In a two-axis gimbal, a motorized table turns about a horizontal axis and swings a cradle. This part joins the two.

Datum: centre of the table's face, x up when level; mm.

- Table: 200 across, bore 90, M6 threads at (±75, ±25) and (±25, ±75), and a 4 mm pin hole at (61, 0).
- Cradle floor: a plate 14 thick, its top at x = −60, butting against the part's far face. Its end has M6 threads at y = ±20 and ±56, and 6 mm pins at y = ±38 standing out 6, all at x = −67.
- A slip ring's lead with an 11 × 6 plug passes along the axis. The plug's socket sits on the far face, with M3 screws at (−38, ±10.5).
- Peak torque 60 N m; cradle and payload weigh 210 N, about half of it carried here.
- Make 60 a year for indoor use.

Everything is arranged round one axis, so I turn the part from 6061-T6, then drill it and mill its one slot. It matches the table at 200 mm across and is 15 mm thick.

A spigot 3 mm long and 89.9 across centres it in the table's bore, and a 4 mm pin sets its angle. The cradle floor covers the lowest two of the table's eight screw places, so six M6 are used. At 79 mm radius each carries 60 / (6 × 0.079) = 127 N.

The cradle's screws enter from the table's side, so their heads are sunk 7 mm and 8 mm of plate remains under them. The outer ones leave 7 mm of rim beyond the counterbore. If the two pins took the whole torque, each would carry 60 / 0.076 = 790 N, or 22 MPa on its 6 × 6 mm of contact. One pin hole is a slot, so the pitches needn't match.

The 30 mm centre hole passes the plug with room to turn it.

The model, in CadQuery:

```python
"""Elevation disc."""

import math
import cadquery as cq

M3_D, M3_PITCH, M3_DRILL = 3, 0.5, 2.5
M6_CLEAR, M6_COUNTERBORE = 6.6, 11
TAP_RUNOUT = 2  # pitches of drilled hole under a blind thread
EDGE = 0.5  # chamfer on plates, and lead-in of bores and spigots
PIN_LEAD = 0.3
DISC_PLAY = 0.1
DOWEL_D, DOWEL_L, DOWEL_IN = 6, 16, 10  # ISO 8734; DOWEL_IN is pressed in
PIN_D = 4
PIN_IN = 6
SLIP, PRESS = 0.02, 0.03  # a pin's loose hole is reamed so much larger, and its tight one so much smaller
PIN_ROOM = 1  # under a pin in a blind hole
PIN_SLOT = 1  # a pin's slot is so much longer toward the other pin or the spigot, so that the pitches needn't agree


def grid(xs, ys):
    return [(x, y) for x in xs for y in ys]


def both(*sizes):
    return [side * size for size in sizes for side in (-1, 1)]


def polar(r, angle):
    return r * math.cos(math.radians(angle)), r * math.sin(math.radians(angle))


def circle_of(count, r, start=0):
    return [polar(r, start + 360 * k / count) for k in range(count)]


BOLT_FAR, BOLT_NEAR = 75, 25  # the M6 grid that table and disc share
EIGHT_BOLTS = grid(both(BOLT_FAR), both(BOLT_NEAR)) + grid(both(BOLT_NEAR), both(BOLT_FAR))
SUNK = 7  # counterbore for an M6 head
STAGE_H = 60
APERTURE = 90
TABLE_D = 200
TABLE_PINS = circle_of(4, 61)
HUB_PIN = TABLE_PINS[0]
DISC_T, DISC_HOLE, DISC_PILOT_H = 15, 30, 3
CRADLE_T = 14
CRADLE_SCREWS_Y, CRADLE_DOWELS_Y = both(20, 56), both(38)
CRADLE_SCREWS = grid([-STAGE_H - CRADLE_T / 2], CRADLE_SCREWS_Y)  # as they lie on the disc
CRADLE_DOWELS = grid([-STAGE_H - CRADLE_T / 2], CRADLE_DOWELS_Y)
DISC_SCREWS = [(x, y) for x, y in EIGHT_BOLTS if x > -BOLT_FAR]  # the cradle floor covers the lowest two places
LINK_SCREWS = grid([0], both(10.5))
LINK_TAP = 6
DISC_LINK = (-38, 0)  # where the socket stands on this disc; the other socket is on another part
DISC_LINK_SCREWS = [(x + DISC_LINK[0], y + DISC_LINK[1]) for x, y in LINK_SCREWS]


def chamfered(corners):
    """The points (diameter, z) of a turned section whose corners are (diameter, z) or (diameter, z, chamfer)."""
    points = []
    for before, (d, z, *size), after in zip(corners[-1:] + corners[:-1], corners, corners[1:] + corners[:1]):
        for other in (before, after) if size else ():
            length = math.hypot((other[0] - d) / 2, other[1] - z)
            points.append((d + (other[0] - d) * size[0] / length, z + (other[1] - z) * size[0] / length))
        if not size:
            points.append((d, z))
    return points


DISC_SECTION = [(DISC_HOLE, -DISC_PILOT_H, EDGE), (APERTURE - DISC_PLAY, -DISC_PILOT_H, EDGE), (APERTURE - DISC_PLAY, 0),
                (TABLE_D, 0, EDGE), (TABLE_D, DISC_T, EDGE), (DISC_HOLE, DISC_T, EDGE)]

top = cq.Workplane("XY", origin=(0, 0, DISC_T))
bottom = cq.Workplane("XY").workplane(invert=True)  # y is reversed here, but the places are symmetric

disc = (
    cq.Workplane("XZ")
    .polyline([(d / 2, z) for d, z in chamfered(DISC_SECTION)])
    .close()
    .revolve(360, (0, 0, 0), (0, 1, 0))
)

# screws from above
disc = (
    disc.copyWorkplane(top)
    .pushPoints(DISC_SCREWS)
    .cboreHole(M6_CLEAR, M6_COUNTERBORE, SUNK)
    .pushPoints(DISC_LINK_SCREWS)
    .cboreHole(M3_DRILL, M3_D, LINK_TAP, depth=LINK_TAP + TAP_RUNOUT * M3_PITCH)
)

# the cradle's dowels: a round hole, and a slot that points at it
loose_d = DOWEL_D + SLIP
loose_depth = DOWEL_L - DOWEL_IN + PIN_ROOM
disc = (
    disc.copyWorkplane(top)
    .pushPoints(CRADLE_DOWELS[:1])
    .circle(loose_d / 2)
    .cutBlind(-loose_depth)
    .pushPoints(CRADLE_DOWELS[:1])
    .circle(loose_d / 2 + PIN_LEAD)
    .cutBlind(-PIN_LEAD, taper=45)
    .pushPoints(CRADLE_DOWELS[1:])
    .slot2D(loose_d + PIN_SLOT, loose_d, 90)
    .cutBlind(-loose_depth)
    .pushPoints(CRADLE_DOWELS[1:])
    .slot2D(loose_d + PIN_SLOT + 2 * PIN_LEAD, loose_d + 2 * PIN_LEAD, 90)
    .cutBlind(-PIN_LEAD, taper=45)
)

# the cradle's screws and the hub's pressed pin, from below
disc = (
    disc.copyWorkplane(bottom)
    .pushPoints(CRADLE_SCREWS)
    .cboreHole(M6_CLEAR, M6_COUNTERBORE, SUNK)
    .pushPoints([HUB_PIN])
    .circle((PIN_D - PRESS) / 2)
    .cutBlind(-(PIN_IN + PIN_ROOM))
    .pushPoints([HUB_PIN])
    .circle((PIN_D - PRESS) / 2 + PIN_LEAD)
    .cutBlind(-PIN_LEAD, taper=45)
)

result = disc
```
